This panel, 300 a year, holds one edge of thirteen upright 200 x 0.725 mm wafers in a gas-heated 350 °C bake cassette, which also stands on its front end with the wafers level; only their outer 6 mm may be touched. From middle plane (x), front face (y) and feet (z), pockets start at y 25.4 and step 12.7, floors at x 101.5; a 9 mm front plate ends at x 92.6 with M4 threads at y 5, z 75, 125 and 175; a rear plate at y 196.5 brings M4 screws at x/z 99/163.5, 99/104 and 80/49. A handle outside brings M4 screws at y 19.25 and 187.25, z 133, and 100 N upwards, and a 2.5 mm wire retainer with 39 mm arms pivots at x 101, z 210, its front arm sprung rearwards at 7° outside and 44° inside vertical, always behind the front face, and its rear pin pressing forwards on the panel at y 194.5.

Everything that places a wafer is cut into one piece of 7075-T6, milled from plate and hard anodised. Baking at 350 °C anneals the T6 temper away, so reckon with a yield of about 100 MPa cold and 35 MPa hot. That is enough for the handle: 100 N on its grip, 32.5 mm out from the wall on feet 17 mm wide, pulls each screw with 100 x 32.5 / 8.5 / 2 = 190 N, about 3.4 MPa of shear in 9 mm of M4 thread. The wall is 14 mm thick: 9.5 mm of pocket and 4.5 mm behind it. In the curve 4 mm is left behind the pockets, and only 1.5 mm where the channel for the parked retainer crosses them.

Each slot is 1.8 mm wide over lands 5.2 mm deep, inside the 6 mm allowed, then flares to 6.8 mm. Below, the panel curves inward and a wider groove ends in a convex seat for the rim. The seat is offset 0.5 mm forwards, in line with a wafer lying on the front land, so that it stays level.

A step 0.6 mm wide bears on the front plate's back and ties the pockets to it. The tongue stops 0.2 mm short of the front face.

Vents 3 mm wide pass gas through the ribs; one is split to leave metal for a handle screw. The rear screws sit between and below the vent rows.

Two V notches, 1.2 mm deep with 30° ramps, catch the retainer's arm. The end face there is set back 4 mm to keep the arm behind the front face.

CAD program (build123d, mm):

```python
"""Right panel. The H-bar plate is the front plate, and the bail is the wire retainer."""

from math import cos, radians, sin, sqrt, tan
from build123d import *

WIDTH, LENGTH, HEIGHT = 220, 200.5, 219
CORNER_R = 3                                # milled inside corners
INNER_X, OUTER_X = 92, 106
CURVE_X, CURVE_Z = 21, 100
TOE_X, TOE_Z = 70, 32
LIP_H, NOSE_R = 5, 5
SETBACK = 4                                 # keeps the bail's front arm behind the H-bar face
TONGUE_X, TONGUE_W, TONGUE_TOP, REBATE_TOP = 97.5, 10, 188, 189
TONGUE_Y = 0.2                              # the tongue ends short of the H-bar face
HOUSING_X = 92.6                            # floor of the step whose shoulder bears on the H-bar plate's back
VENT_W = 3
VENT_ROWS = [(59.5, 90), (118, 158), (169, 209)]
POCKETS, PITCH, FIRST_POCKET = 13, 2 * 6.35, 25.4
FLOOR_X, SLOT_W = 101.5, 1.8
MOUTH_W, FLARE_ANGLE = 6.8, 30
LAND_X = INNER_X + (MOUTH_W - SLOT_W) / 2 / tan(radians(FLARE_ANGLE))
LEAD_X, LEAD_W, LEAD_ANGLE = 105, 6, 30
GROOVE_X, GROOVE_Z = 36, 96                 # below the slot a wider groove curves in about this centre
FLOOR_R, FLANK_ANGLE = 1.5, 12
SEAT_ANGLE, SEAT_R = 55, 10                 # it ends in a convex seat
SEAT_Y = -0.5                               # in line with a wafer on the front lands, which so lies level
SEAT_REACH = FLOOR_X - GROOVE_X + SEAT_R
SEAT_X, SEAT_Z = GROOVE_X + SEAT_REACH * cos(radians(SEAT_ANGLE)), GROOVE_Z - SEAT_REACH * sin(radians(SEAT_ANGLE))
FIRST_VENT = FIRST_POCKET + PITCH / 2
FRONT_T = 9
FRONT_TOP = 180
REAR_T = 4
PANEL_END = LENGTH - REAR_T
HANDLE_SPAN = 168
SIDE_HANDLE_Y = (TONGUE_W + PANEL_END) / 2
SIDE_HANDLE_Z = 133
WIRE_R = 2.5
ARM_L = 39
PIN_L = 7                                   # turned-in ends
PIVOT_X, PIVOT_Z, PIVOT_D = 101, 210, 2.9
PIVOT_DEPTH, ROOM_D, ROOM_DEPTH = 11, 5, 5  # counterbores clear the bend and leave short lands in which the pins can tilt
PARK_ANGLE = 7
SHUT_ANGLE = 44
NOTCH_DEPTH, NOTCH_L, RAMP_ANGLE = 1.2, 22, 30
RELIEF_X, RELIEF_Y, RELIEF_TOP = 103.5, 7, 194
CHANNEL_R = 3
CHANNEL_Z = round(PIVOT_Z - ARM_L * cos(radians(PARK_ANGLE)))
REAR_ARM_Y = LENGTH + 3.5                   # stands off the plate, for a finger
THRUST_Y = REAR_ARM_Y - WIRE_R - PIN_L
M4, M2_5 = 4, 2.5
CLEARANCE = {M4: 4.5, M2_5: 2.9}
SINK = {M4: 9, M2_5: 5.6}
PANEL_THREAD = 11
TONGUE_SCREWS = [(5, z) for z in (75, 125, 175)]
HANDLE_SCREWS = [(SIDE_HANDLE_Y + side * HANDLE_SPAN / 2, SIDE_HANDLE_Z) for side in (-1, 1)]
REAR_SCREWS = [(99, 163.5), (99, 104), (80, 49)]


def curve_z(wall_x, x):
    """Height at x of the curve that continues an upright wall at wall_x."""
    return CURVE_Z - sqrt((wall_x - CURVE_X) ** 2 - (x - CURVE_X) ** 2)


def groove_half_width(x):
    flank = radians(FLANK_ANGLE)
    return FLOOR_R / cos(flank) + (FLOOR_X - FLOOR_R - x) * tan(flank)


def patch(u0, v0, u1, v1, mode=Mode.ADD):
    """A rectangle by two corners, in the open sketch."""
    with Locations((u0, v0)):
        Rectangle(u1 - u0, v1 - v0, align=Align.MIN, mode=mode)


def corners(sketch, *points):
    return [sketch.vertices().sort_by_distance((*point, 0))[0] for point in points]


def inside_wall(wall_x, from_x, top):
    """The area between from_x and a wall with its curve."""
    foot = (from_x, curve_z(wall_x, from_x))
    with BuildSketch() as area:
        with BuildLine():
            RadiusArc(foot, (wall_x, CURVE_Z), CURVE_X - wall_x)
            Polyline((wall_x, CURVE_Z), (wall_x, top), (from_x, top), foot)
        make_face()
    return area.sketch


def vent_spans(rib):
    """Bottom and top of each vent in one rib."""
    lower, (low, high), upper = VENT_ROWS
    if rib < POCKETS - 1:
        return VENT_ROWS
    # The last rib keeps a bridge for the handle's screw
    return [lower, (low, SIDE_HANDLE_Z - M4), (SIDE_HANDLE_Z + M4, high), upper]


def wafer_groove():
    """The room of one pocket: a lead-in, an upright slot with a flared mouth, and a curved groove that ends in the seat."""
    flank, mouth = radians(FLANK_ANGLE), INNER_X - 2
    root_x, root_y = FLOOR_X - FLOOR_R * (1 - sin(flank)), FLOOR_R * cos(flank)
    curve_axis = Axis((GROOVE_X, 0, GROOVE_Z), (0, 1, 0))
    with BuildPart() as groove:
        with BuildSketch(Plane((0, SEAT_Y, GROOVE_Z))) as section:
            with BuildLine():
                ThreePointArc((root_x, -root_y), (FLOOR_X, 0), (root_x, root_y))
                Polyline((root_x, root_y), (mouth, groove_half_width(mouth)),
                         (mouth, -groove_half_width(mouth)), (root_x, -root_y))
            make_face()
        revolve(section.sketch, curve_axis, SEAT_ANGLE)
        revolve(section.sketch.rotate(curve_axis, SEAT_ANGLE), Axis((SEAT_X, 0, SEAT_Z), (0, -1, 0)), SEAT_ANGLE)
        revolve(section.sketch.face().split(Plane.XZ.offset(-SEAT_Y)), Axis((0, SEAT_Y, GROOVE_Z), (-1, 0, 0)), 180)
        with BuildSketch(Plane.YZ.offset(LAND_X)) as slot:
            SlotCenterPoint((0, HEIGHT), (0, GROOVE_Z), SLOT_W)
        extrude(slot.sketch, FLOOR_X - LAND_X)
        extrude(slot.sketch, mouth - LAND_X, taper=-FLARE_ANGLE)
        with BuildSketch(Location((LEAD_X, 0, HEIGHT), (0, LEAD_ANGLE, 0))) as lead:
            SlotOverall(3 * LEAD_W, LEAD_W, align=(Align.MAX, Align.CENTER))
        extrude(lead.sketch, (LEAD_X - mouth) / sin(radians(LEAD_ANGLE)), both=True)
    return groove.part


def bail_notch():
    """The room of one V notch, running down from the pivot."""
    half = NOTCH_DEPTH / tan(radians(RAMP_ANGLE))
    with BuildPart() as notch:
        with BuildSketch():
            Polygon((-half, 0), (half, 0), (0, NOTCH_DEPTH), align=None)
        extrude(amount=-NOTCH_L)
    return notch.part


with BuildPart() as panel:
    with BuildSketch(Plane.XZ.offset(-PANEL_END)) as section:
        add(inside_wall(OUTER_X, TOE_X, HEIGHT))
        add(inside_wall(INNER_X, TOE_X, HEIGHT), mode=Mode.SUBTRACT)
        patch(OUTER_X, HEIGHT - LIP_H, WIDTH / 2, HEIGHT)
        patch(0, 0, OUTER_X, TOE_Z, Mode.SUBTRACT)
        fillet(corners(section, (INNER_X, HEIGHT)), NOSE_R)
    extrude(amount=PANEL_END - TONGUE_Y)

    # Front end: a tongue, with a step for the edge of the H-bar plate
    with BuildSketch(Plane.YZ):
        patch(0, TONGUE_TOP, SETBACK, HEIGHT)
    extrude(amount=WIDTH, mode=Mode.SUBTRACT)
    Box(INNER_X, TONGUE_W, FRONT_TOP, align=Align.MIN, mode=Mode.SUBTRACT)
    with BuildSketch(Plane.YZ) as housing:
        patch(0, 0, FRONT_T, FRONT_TOP + CORNER_R)
        fillet(corners(housing, (FRONT_T, FRONT_TOP + CORNER_R)), CORNER_R)
    extrude(amount=HOUSING_X, mode=Mode.SUBTRACT)
    for x, y, top in ((TONGUE_X, TONGUE_W, REBATE_TOP), (RELIEF_X, RELIEF_Y, RELIEF_TOP)):
        with BuildSketch(Plane.YZ.offset(x)) as rebate:
            patch(0, 0, y, top)
            fillet(corners(rebate, (y, top)), CORNER_R)
        extrude(amount=OUTER_X - x, mode=Mode.SUBTRACT)

    with Locations([(0, FIRST_POCKET + k * PITCH) for k in range(POCKETS)]):
        add(wafer_groove(), mode=Mode.SUBTRACT)

    # Vents through the ribs
    with BuildSketch(Plane.YZ):
        for k in range(POCKETS):
            for low, high in vent_spans(k):
                with Locations((FIRST_VENT + k * PITCH, (low + high) / 2)):
                    SlotOverall(high - low, VENT_W, rotation=90)
    extrude(amount=WIDTH, mode=Mode.SUBTRACT)

    # Channel, notches and pivot of the bail
    with BuildSketch(Plane.XZ), Locations((OUTER_X, CHANNEL_Z)):
        Circle(CHANNEL_R)
    extrude(amount=-PANEL_END, mode=Mode.SUBTRACT)
    with Locations((PIVOT_X, SETBACK, PIVOT_Z)):
        for angle in (PARK_ANGLE, -SHUT_ANGLE):
            add(bail_notch(), rotation=(0, -angle, 0), mode=Mode.SUBTRACT)
        with Locations(Plane.XZ):
            CounterBoreHole(PIVOT_D / 2, ROOM_D / 2, ROOM_DEPTH, PIVOT_DEPTH)

    with Locations(Plane.YZ.offset(TONGUE_X)), Locations(TONGUE_SCREWS):
        CounterSinkHole(CLEARANCE[M4] / 2, SINK[M4] / 2, TONGUE_X - INNER_X, 90)
    with Locations(Plane.YZ.offset(OUTER_X)), Locations(HANDLE_SCREWS):
        Hole(M4 / 2, PANEL_THREAD)
    with Locations(Plane.XZ.offset(-PANEL_END)):
        with Locations(REAR_SCREWS):
            Hole(M4 / 2, PANEL_THREAD)
        with Locations((PIVOT_X, PIVOT_Z)):
            Hole(ROOM_D / 2, PANEL_END - THRUST_Y)

result = panel.part
```
